The turret turns on a welding robot's base and carries the arm. Heights are from the floor, other distances from the upright axis J1, in mm.

- J1 reducer: seat 134 up, 182 pilot, eight M10 on 203. Above it, a 90 bearing and a 72 seal.
- J1 motor: seat 215 up, 99 behind; 110 pilot, four M8 on 145. Its hood: 180 × 240 land, 300 up, centred 68 behind.
- J2 axis: level, 190 forward, 420 up. Reducer seat 105 to the arm's side, 160 pilot, sixteen M6 on 172. Motor seat 60 to that side, same motor face. Cap land 100 to the other side.
- Base rim: 165 up.
- Stop: a 32 thick sleeve at the rear, 110 up, radius 114 to 139, met 2° past ±165° with 19 kN.
- Cable tube: 55, fixed to the base on the J1 axis, its top 206 up; the seal runs on it. Beside it a cable mast on two M5, seat 215 up.
- Two M32 conduits; a spool bracket on four M8; crane eye bolts; an M10 × 1 grease plug for each reducer.
- J2 peak torque 1500 N m. Splashes, dust. 400 a year.

Two reducers and two motors all need true seats on one body, so I make it a single casting with the seats machined in it. Ductile iron suits it: it is stiff, holds threads well and takes the stop's blow without cracking. It sits near J1, so its weight adds little inertia.

It is sand-cast round cores, with walls of about 8 mm and 3 mm of stock on machined faces. A 336 mm disc turns 2 mm above the base rim. From it a neck 188 mm wide rises to a level barrel, 202 mm across, for J2. The J2 reducer and motor pilots are bored from seats on one axis, since the motor drives the reducer directly.

The J1 motor's seat is a pocket behind the centre, open to the gear room below.

The stop lug hangs under the disc at the front, down to 94 mm, so it covers the sleeve's height. It has a wide foot, because the bending is greatest there. Two bosses and the top of the barrel carry the three M12 eye-bolt threads.

The part in FreeCAD (millimetres):

```python
"""Turret."""

import math
import FreeCAD as App
import Part
from FreeCAD import Vector

SHOULDER_OUT, SHOULDER_UP = 190, 420  # J2 from the J1 axis and from the floor
STOCK = 3
DRAFT = 1.5
LEAD = 0.5
PRESS = 0.02
PITCH = {3: 0.5, 4: 0.7, 5: 0.8, 6: 1, 8: 1.25, 10: 1.5, 12: 1.75, 16: 2}
PILOT_GROOVE = 2.7
PILOT_DEPTH = 1.5


class MOTOR_130:  # J1, 1.5 kW
    frame, pilot, pcd, screws = 130, 110, 145, 4


class RV_50C:  # J1, hollow cycloidal
    body, flange, far, case_pcd, case_n = 182, 222, 44, 203, 8


class RV_60N:  # J2, cycloidal
    body, case_pcd, case_n = 160, 172, 16


MODULE = 2
PINION_TEETH = 22
WHEEL_TEETH = 77
J1_OFFSET = MODULE * (PINION_TEETH + WHEEL_TEETH) / 2
J1_BEARING = (70, 90, 10)
J1_SEAL = (55, 72, 8)
FLOAT = 0.5
J1_SEAT = 90
LUG_PLAN, LUG_FOOT = [(10, -115, 3), (15.2, -133, 10), (9.5, -143, 4)], [(30, -102), (27, -138, 8), (13, -147.5, 6)]
LUG_END, LUG_ROOT = 94, 131
GREASE_RIB = 22
TUBE_D = 55
BUSH_COLLAR = 58
DISC_D, DISC_UNDER, DISC_TOP, COLUMN_D, COLUMN_TOP, TURRET_WALL = 336, 167, 212, 294, 290, 8
FLOOR_TOP, GEAR_ROOF, J1_MOTOR_SEAT, PINION_ROOM, PINION_FLOOR = 204, 180, 215, 52, 147
DECK_W, DECK_L, DECK_Y, DECK_TOP, DECK_R, HATCH_W, HATCH_L = 180, 240, 68, 300, 22, 138, 200  # the J1 motor's housing
NECK_HALF, NECK_R, NECK_BACK = 94, 160, -96
SEAM = -105  # x of the seam between the turret and the arm
SHOULDER_D, SHOULDER_END, SHOULDER_ROOM, SHOULDER_MOUTH, J2_MOTOR_SEAT = 202, 100, 184, 170, -60
OUTLET_X, OUTLET_Z, OUTLET_APART, OUTLET_BOSS = -150, 249, 58, 44  # the conduits leave here
SPOOL_SEAT, SPOOL_SEAT_AT, SPOOL_PAD, SPOOL_SCREWS = 94, (146, 253), (46, 70, 8), (26, 50)
SHOULDER_CAP = (198, 55, 184, 5)
MAST_PAD = (-51, -9)  # beside the cable tube
FILL_X, FILL_Z = -70, 190  # J1's grease goes in at a plug on the disc's rim, through a rib, and down through the gear room's roof
LIFT_X, LIFT_AT, LIFT_BOSS = -73, (108, 52), 34
HUB_R = (99, 74)  # radii of the arm's hubs: at J2, at its far end
TIE_SCREWS = 12
FITTING_THREAD = 32


def on_x(x, y=0, z=0, way=1):
    return App.Placement(Vector(x, y, z), App.Rotation(Vector(0, 1, 0), Vector(0, 0, way), Vector(way, 0, 0), "ZXY"))


def on_z(z, x=0, y=0, way=1):
    return App.Placement(Vector(x, y, z), App.Rotation(Vector(1, 0, 0), Vector(0, way, 0), Vector(0, 0, way), "ZXY"))


def on_shoulder(x, way=1):
    return on_x(x, -SHOULDER_OUT, SHOULDER_UP, way)


def polar(r, angle):
    return r * math.cos(math.radians(angle)), r * math.sin(math.radians(angle))


def ring(pcd, n, start=0):
    return [polar(pcd / 2, start + 360 * k / n) for k in range(n)]


def corners(w, h):
    return [(w / 2, h / 2), (-w / 2, h / 2), (-w / 2, -h / 2), (w / 2, -h / 2)]


def pair(apart):
    return [(-apart / 2, 0), (apart / 2, 0)]


def case_ring(reducer):
    return ring(reducer.case_pcd, reducer.case_n, 180 / reducer.case_n)


def motor_ring(motor):
    return ring(motor.pcd, motor.screws, 45)


def round_face(face, d):
    return face, d, d, d / 2


def zero_notch(face, r, angle, d=10):
    return face, [polar(r + d / 5, angle)], "flat", d, 0.7 * d, None, None


def pilot_seal(pilot, top=0):
    """The step at a bore's mouth in which a flange squeezes an O-ring."""
    return pilot + 2 * PILOT_GROOVE, top + PILOT_DEPTH, 0


def grease_port(face, depth, seat=None):
    return face, CENTRE, "port", 10, depth, seat, 1  # DIN 908 M10 x 1


CENTRE = [(0, 0)]
PORT_THREAD = 14
J1_CASE_SEAT = J1_SEAT + RV_50C.far
J1_BEARING_DEPTH = GEAR_ROOF + J1_BEARING[2] + FLOAT - J1_CASE_SEAT

# Facings: face, width, height, corner radius
# Pockets: face, width, height, corner radius, depth
# Bores: face, steps of diameter, depth from the face, lead-in
# Holes: face, spots, kind, diameter, depth, seat (a counterbore), pitch
TURRET_SKIRT = round_face(on_z(J1_CASE_SEAT, way=-1), RV_50C.flange + 4)
GEAR_ROOM = (on_z(J1_CASE_SEAT, way=-1), [  # gear room, bearing and seal seats
    (RV_50C.body, GEAR_ROOF - J1_CASE_SEAT, 1), (J1_BEARING[1] - PRESS / 2, J1_BEARING_DEPTH, LEAD), (J1_BEARING[1] - 6, J1_BEARING_DEPTH + 1, 0),
    (J1_SEAL[1], J1_BEARING_DEPTH + 1 + J1_SEAL[2], LEAD), (TUBE_D + 3, FLOOR_TOP + 1 - J1_CASE_SEAT, 0)])
J1_CASE_THREADS = (on_z(J1_CASE_SEAT, way=-1), case_ring(RV_50C), "tap", 10, 21, None, None)
DECK = (on_z(DECK_TOP, y=DECK_Y), DECK_W + 4, DECK_L + 8, DECK_R)  # hood land
J1_MOTOR_LAND = (on_z(J1_MOTOR_SEAT + 4, y=J1_OFFSET), 134, 134, 14, 4)
J1_MOTOR_BORE = (on_z(J1_MOTOR_SEAT, y=J1_OFFSET),  # J1 motor pilot and pinion room
                 [pilot_seal(MOTOR_130.pilot), (MOTOR_130.pilot, 7, LEAD), (PINION_ROOM, J1_MOTOR_SEAT - PINION_FLOOR, 0)])
J1_MOTOR_THREADS = (on_z(J1_MOTOR_SEAT, y=J1_OFFSET), motor_ring(MOTOR_130), "tap", 8, 16, None, None)
TURRET_PAD = (on_z(J1_MOTOR_SEAT + 4, *MAST_PAD), 32, 42, 11, 4)  # mast pad
TURRET_TIE = (on_z(J1_MOTOR_SEAT, MAST_PAD[0], -16), pair(TIE_SCREWS), "tap", 5, 11, None, None)  # cable mast screws
J1_FILL = (on_z(GEAR_ROOF, FILL_X, way=-1), CENTRE, "flat", 8, FILL_Z - GEAR_ROOF + 4.5, None, None)  # grease way
J1_PORT = grease_port(on_x(-DISC_D / 2, 0, FILL_Z, -1), DISC_D / 2 + FILL_X, (16, 4))
HOOD_THREADS = (on_z(DECK_TOP, y=DECK_Y), corners(166, 170) + pair(166), "tap", 5, 11, None, None)
SHOULDER_FACE = round_face(on_shoulder(SEAM, -1), SHOULDER_D)  # J2 case seat
SHOULDER_BORE = (on_shoulder(SEAM, -1), [(RV_60N.body, 21, 1), (MOTOR_130.pilot, J2_MOTOR_SEAT - SEAM + 4, 0)])  # J2 case and motor pilots
J2_CASE_THREADS = (on_shoulder(SEAM, -1), case_ring(RV_60N), "tap", 6, 16, None, None)
SHOULDER_RIM = round_face(on_shoulder(SHOULDER_END), SHOULDER_D)  # shoulder cap land
J2_MOTOR_LAND = (on_shoulder(J2_MOTOR_SEAT + 4), [(167, 4, 0), pilot_seal(MOTOR_130.pilot, 4), (MOTOR_130.pilot, 7, LEAD)])
J2_MOTOR_THREADS = (on_shoulder(J2_MOTOR_SEAT), motor_ring(MOTOR_130), "tap", 8, 16, None, None)
SHOULDER_CAP_THREADS = (on_shoulder(SHOULDER_END), ring(SHOULDER_CAP[2], 4), "tap", 5, 12, None, None)
J2_PORT = grease_port(on_z(SHOULDER_UP + SHOULDER_D / 2, LIFT_X, 36 - SHOULDER_OUT), 66, (16, 13))
LIFT_FACES = [(on_z(DECK_TOP, side * (LIFT_AT[0] - 4), LIFT_AT[1]), LIFT_BOSS + 16, LIFT_BOSS + 8, 11) for side in (-1, 1)]
LIFT_THREADS = [(on_z(DECK_TOP, y=LIFT_AT[1]), pair(2 * LIFT_AT[0]), "tap", 12, 22, None, None),
                (on_z(SHOULDER_UP + SHOULDER_D / 2, LIFT_X, -SHOULDER_OUT), CENTRE, "tap", 12, 26, (31, 4), None)]
OUTLET_FACE = (on_x(OUTLET_X, 0, OUTLET_Z, -1), OUTLET_APART + OUTLET_BOSS + 4, OUTLET_BOSS + 4, OUTLET_BOSS / 2)  # conduit boss
OUTLET_THREADS = (on_x(OUTLET_X, 0, OUTLET_Z, -1), pair(OUTLET_APART), "tap through", FITTING_THREAD, 26, None, 1.5)
SPOOL_FACE = (on_x(SPOOL_SEAT, *SPOOL_SEAT_AT), 52, 76, 11)  # spool bracket pad
SPOOL_THREADS = (on_x(SPOOL_SEAT, *SPOOL_SEAT_AT), corners(*SPOOL_SCREWS), "tap through", 8, 16, None, None)
TURRET_NOTCHES = [zero_notch(on_z(DISC_UNDER, way=-1), DISC_D / 2, 90), zero_notch(on_shoulder(SEAM, -1), HUB_R[0], 180)]


def line(a, b):
    return Part.LineSegment(a, b).toShape()


def arc(a, middle, b):
    return Part.Arc(a, middle, b).toShape()


def outline(points):
    """A face through the points (x, y) or (x, y, corner radius)."""
    turns = []
    for before, point, after in zip(points[-1:] + points[:-1], points, points[1:] + points[:1]):
        corner = Vector(point[0], point[1], 0)
        if len(point) == 2:
            turns.append([corner])
            continue
        radius = point[2]
        a = (Vector(before[0], before[1], 0) - corner).normalize()
        b = (Vector(after[0], after[1], 0) - corner).normalize()
        half = a.getAngle(b) / 2
        run = radius / math.tan(half)
        middle = corner + (a + b).normalize() * (radius / math.sin(half) - radius)
        turns.append([corner + a * run, middle, corner + b * run])
    edges = []
    for turn, following in zip(turns, turns[1:] + turns[:1]):
        if len(turn) == 3:
            edges.append(arc(*turn))
        if turn[-1].distanceToPoint(following[0]) > 1e-6:
            edges.append(line(turn[-1], following[0]))
    return Part.Face(Part.Wire(edges))


def symmetric(half):
    return outline(half + [(-x, *rest) for x, *rest in half[::-1] if x])


def slab(w, h, r):
    """A rectangle with round corners, which may close to a slot or a circle."""
    if w == h == 2 * r:
        return Part.Face(Part.Wire([Part.makeCircle(r)]))
    if abs(h - 2 * r) < 1e-6:
        x = w / 2 - r
        a, b, c, d = Vector(-x, -r, 0), Vector(x, -r, 0), Vector(x, r, 0), Vector(-x, r, 0)
        return Part.Face(Part.Wire([line(a, b), arc(b, Vector(w / 2, 0, 0), c), line(c, d), arc(d, Vector(-w / 2, 0, 0), a)]))
    return outline([(x, y, r) for x, y in corners(w, h)])


def disc(d):
    return slab(d, d, d / 2)


def prism(sketch, plane, height):
    return sketch.extrude(Vector(0, 0, height)).transformed(plane.toMatrix())


def tapered(w, h, r, plane, height, taper):
    """A slab that narrows with its height."""
    inset = height * math.tan(math.radians(taper))
    foot = slab(w, h, r).OuterWire
    top = slab(w - 2 * inset, h - 2 * inset, r - inset).OuterWire.translated(Vector(0, 0, height))
    return Part.makeLoft([foot, top], True, True).transformed(plane.toMatrix())


def turned(profile, plane=App.Placement()):
    """Revolves the points (diameter, height) or (diameter, height, corner radius) about the plane's normal."""
    section = outline([(d / 2, *rest) for d, *rest in profile])
    upright = App.Placement(Vector(0, 0, 0), App.Rotation(Vector(1, 0, 0), 90))
    return section.revolve(Vector(0, 0, 0), Vector(0, 1, 0), 360).transformed((plane * upright).toMatrix())


def sleeve(bore, d, start, end):
    return [(bore, start), (d, start), (d, end), (bore, end)]


def face_off(part, *facings):
    for face, w, h, r in facings:
        part = part.cut(prism(slab(w, h, r), face, 3 * STOCK))
    return part


def pocket(part, *pockets):
    for face, w, h, r, depth in pockets:
        part = part.cut(prism(slab(w, h, r), face, -depth))
    return part


def bore(part, *bores):
    for face, steps in bores:
        profile, top = [(0, 0)], 0
        for d, depth, lead in steps:
            profile += [(d + 2 * lead, -top)] * bool(lead) + [(d, -top - lead), (d, -depth)]
            top = depth
        part = part.cut(turned(profile + [(0, -top)], face))
    return part


def pilot_hole(kind, d, depth, pitch):
    """Diameter and depth of the drilling under a thread."""
    pitch = pitch or PITCH[d]
    return d - pitch, depth + 3 * pitch * (kind == "tap")


def drill(part, *patterns):
    for face, points, kind, d, depth, seat, pitch in patterns:
        sunk = seat[1] if seat else 0
        full = sunk + PORT_THREAD if kind == "port" else depth
        profile = [(0, 0)] + ([(seat[0], 0), (seat[0], -sunk)] if seat else []) + [(d, -sunk), (d, -full)]
        if kind in ("tap", "port"):
            core, end = pilot_hole(kind, d, depth, pitch)
            profile += [(core, -full), (core, -end), (0, -end - core / 2 * math.tan(math.radians(20)))]
        else:
            profile += [(0, -full)]
        tool = turned(profile)
        part = part.cut([tool.transformed(place.toMatrix()) for place in spots(face, points)])
    return part


def spots(face, points):
    """The places of a pattern's holes."""
    return [face * App.Placement(Vector(u, v, 0), App.Rotation()) for u, v in points]


def blend(part, feature, radius):
    """Joins a feature to the part and rounds the corners that it makes with the rest."""
    old = Part.Compound([e for e in part.Edges + feature.Edges if not e.Degenerated])
    joined = part.fuse(feature).removeSplitter()
    new = []
    for e in joined.Edges:
        if e.Degenerated:
            continue
        middle = e.valueAt((e.FirstParameter + e.LastParameter) / 2)
        if Part.Vertex(middle).distToShape(old)[0] > 0.001:
            new.append(e)
    return joined.makeFillet(radius, new)


def neck_plan(wall):
    """The turret's neck: round in front like the disc, and bowed behind for draft."""
    half, back, front = NECK_HALF - wall, NECK_BACK - wall, NECK_R - wall
    r = 14 - wall / 2
    x = half - r
    side = Vector(1, 0, 0)
    a = Vector(x, -math.sqrt((front - r) ** 2 - x ** 2), 0)  # centres of the round corners
    b = Vector(x, back - 700 + math.sqrt((700 - r) ** 2 - x ** 2), 0)
    out_a = Vector(a.x, a.y, 0).normalize()
    out_b = (b - Vector(0, back - 700, 0)).normalize()
    right = [a + out_a * r, a + (out_a + side).normalize() * r, a + side * r,
             b + side * r, b + (out_b + side).normalize() * r, b + out_b * r]
    left = [Vector(-p.x, p.y, 0) for p in right[::-1]]
    edges = []
    for p in (right, left):
        edges += [arc(p[0], p[1], p[2]), line(p[2], p[3]), arc(p[3], p[4], p[5])]
        if p is right:
            edges.append(arc(right[5], Vector(0, back, 0), left[0]))
    edges.append(arc(left[5], Vector(0, -front, 0), right[0]))
    return Part.Face(Part.Wire(edges))


def turret_outside():
    rearward = App.Placement(Vector(0, 0, 0), App.Rotation(Vector(0, 0, 1), 90))
    turret = turned([(0, J1_CASE_SEAT - STOCK), (RV_50C.flange, J1_CASE_SEAT - STOCK), (RV_50C.flange, DISC_UNDER, 4), (DISC_D, DISC_UNDER), (DISC_D, DISC_TOP, 4),
                     (COLUMN_D, DISC_TOP + 2, 6), (COLUMN_D - 4, COLUMN_TOP, 14), (0, COLUMN_TOP + 5)], rearward)
    neck = prism(neck_plan(0), on_z(FLOOR_TOP), SHOULDER_UP - FLOOR_TOP - 10)
    turret = blend(turret, neck, 4)
    barrel = turned([(0, SEAM - STOCK), (2 * HUB_R[0], SEAM - STOCK), (SHOULDER_D, 0, 100), (SHOULDER_CAP[0], SHOULDER_END + STOCK), (0, SHOULDER_END + STOCK)],
                    on_shoulder(0))
    turret = blend(turret, barrel, 6)
    deck = symmetric([(0, -DECK_L / 2 - 2), (DECK_W / 2, -DECK_L / 2, DECK_R), (DECK_W / 2, DECK_L / 2, DECK_R), (0, DECK_L / 2 + 2)])
    turret = blend(turret, prism(deck, on_z(DISC_UNDER, y=DECK_Y), DECK_TOP + STOCK - DISC_UNDER), 4)
    outlet = tapered(OUTLET_APART + OUTLET_BOSS + 2, OUTLET_BOSS + 2, OUTLET_BOSS / 2 + 1, on_x(OUTLET_X + 35, 0, OUTLET_Z, -1), 35 + STOCK, DRAFT)
    turret = blend(turret, outlet, 3)
    pinion = turned([(0, PINION_FLOOR - 8), (PINION_ROOM + 14, PINION_FLOOR - 8, 8), (PINION_ROOM + 14, DISC_UNDER), (0, DISC_UNDER)],
                    App.Placement(Vector(0, J1_OFFSET, 0), App.Rotation(Vector(0, 0, 1), -90)))
    turret = turret.fuse(pinion).removeSplitter()
    spool = tapered(*SPOOL_PAD, on_x(SPOOL_SEAT - 10, *SPOOL_SEAT_AT), 10 + STOCK, 3)
    turret = turret.fuse(spool).removeSplitter()
    lug = blend(prism(symmetric(LUG_FOOT), on_z(LUG_ROOT), DISC_UNDER - LUG_ROOT + 1),
                prism(symmetric(LUG_PLAN), on_z(LUG_END), DISC_UNDER - LUG_END), 3)
    turret = turret.fuse(lug).removeSplitter()
    half, end = LIFT_BOSS / 2, LIFT_AT[0] + LIFT_BOSS / 2
    lift = prism(symmetric([(0, -half - 3), (end, -half, half - 1), (end, half, half - 1), (0, half + 3)]),
                 on_z(COLUMN_TOP - 6, y=LIFT_AT[1]), DECK_TOP + STOCK - COLUMN_TOP + 6)
    return turret.fuse(lift).removeSplitter()


def turret_cores():
    inside, low = COLUMN_D - 2 * TURRET_WALL, DISC_UNDER + TURRET_WALL
    rearward = App.Placement(Vector(0, 0, 0), App.Rotation(Vector(0, 0, 1), 90))
    room = turned([(0, FLOOR_TOP), (224, FLOOR_TOP, 5), (228, low, 5), (DISC_D - 2 * TURRET_WALL, low, 6), (DISC_D - 2 * TURRET_WALL, DISC_TOP - TURRET_WALL, 6),
                   (inside, DISC_TOP - 6, 10), (inside - 4, COLUMN_TOP - TURRET_WALL, 6), (0, COLUMN_TOP - 3)], rearward)
    for side in (-1, 1):
        room = room.cut(prism(slab(60, 26, 13), on_z(DECK_TOP - 34, side * (LIFT_AT[0] + 17), LIFT_AT[1]), 30))
    room = room.cut(prism(slab(GREASE_RIB - 2, 36, 8), on_x(-DISC_D / 2, 0, FILL_Z - 8), 62))
    room = room.fuse(prism(slab(DECK_W - 2 * TURRET_WALL, 156, 14), on_z(J1_MOTOR_SEAT + STOCK, y=102), 66))
    room = room.fuse(prism(slab(HATCH_W, HATCH_L, 16), on_z(COLUMN_TOP - 20, y=DECK_Y), 70))
    room = room.cut(prism(slab(MOTOR_130.frame + 8, 160, 14), on_z(low - 1, y=110), J1_MOTOR_SEAT + STOCK - low + 1))
    room = room.fuse(turned([(0, GEAR_ROOF - STOCK), (PINION_ROOM - 2 * STOCK, GEAR_ROOF - STOCK), (PINION_ROOM - 2 * STOCK, J1_MOTOR_SEAT - 4),
                             (MOTOR_130.pilot - 2 * STOCK, J1_MOTOR_SEAT - 4, 3), (MOTOR_130.pilot - 2 * STOCK, DECK_TOP), (0, DECK_TOP)], on_z(0, y=J1_OFFSET)))
    room = room.fuse(turned(sleeve(0, TUBE_D - STOCK, GEAR_ROOF - STOCK, J1_MOTOR_SEAT)))
    room = room.fuse(turned(sleeve(0, BUSH_COLLAR + 8, FLOOR_TOP, J1_MOTOR_SEAT + 2 * STOCK)))
    room = room.cut(tapered(28, 34, 8, on_z(J1_MOTOR_SEAT - 16, *MAST_PAD), 19, 3))
    neck = prism(neck_plan(TURRET_WALL), on_z(DISC_TOP - 11), 179)
    room = room.fuse(neck.common(Part.makeBox(200, 400, 400, Vector(J2_MOTOR_SEAT + 12, -400, DISC_TOP - 50))))
    room = room.fuse(turned([(0, J2_MOTOR_SEAT + STOCK), (SHOULDER_ROOM, J2_MOTOR_SEAT + STOCK, 5), (SHOULDER_ROOM, SHOULDER_END + 45), (0, SHOULDER_END + 45)],
                            on_shoulder(0)))
    boss = SHOULDER_CAP[2] - SHOULDER_MOUTH
    for screw in spots(*SHOULDER_CAP_THREADS[:2]):  # the rim is as thin as the barrel that feeds it, with a boss for each screw
        room = room.cut(turned([(0, STOCK), (boss, STOCK), (boss, -18), (boss / 3, -30), (0, -30)], screw))
    room = room.fuse(prism(disc(MOTOR_130.pilot - 2 * STOCK), on_shoulder(SEAM - 40), 100)).removeSplitter()
    gear_room = turned([(0, J1_CASE_SEAT - 55), (RV_50C.body - 8, J1_CASE_SEAT - 53), (RV_50C.body - 8, GEAR_ROOF - STOCK, 4), (0, GEAR_ROOF - STOCK)])
    # thins the metal under the J1 motor's seat
    relief = prism(symmetric([(30, 137, 8), (42, 108, 6), (62, 98, 6), (62, 181, 10)]), on_z(DISC_UNDER - 1), 25)
    relief = relief.makeFillet(4, [e for e in relief.Edges if e.BoundBox.ZMin > DISC_UNDER + 23])
    return [room, gear_room, relief]


turret = turret_outside()
for core in turret_cores():
    turret = turret.cut(core)
turret = face_off(turret, TURRET_SKIRT, DECK, SHOULDER_FACE, SHOULDER_RIM, OUTLET_FACE, SPOOL_FACE, *LIFT_FACES)
turret = pocket(turret, J1_MOTOR_LAND, TURRET_PAD)
turret = bore(turret, GEAR_ROOM, J1_MOTOR_BORE, SHOULDER_BORE, J2_MOTOR_LAND)
turret = drill(turret, J1_CASE_THREADS, J1_MOTOR_THREADS, TURRET_TIE, J1_FILL, J1_PORT, HOOD_THREADS, J2_CASE_THREADS, J2_MOTOR_THREADS)
turret = drill(turret, SHOULDER_CAP_THREADS, J2_PORT, OUTLET_THREADS, SPOOL_THREADS, *LIFT_THREADS, *TURRET_NOTCHES)

result = turret.removeSplitter()
Part.show(result)
```
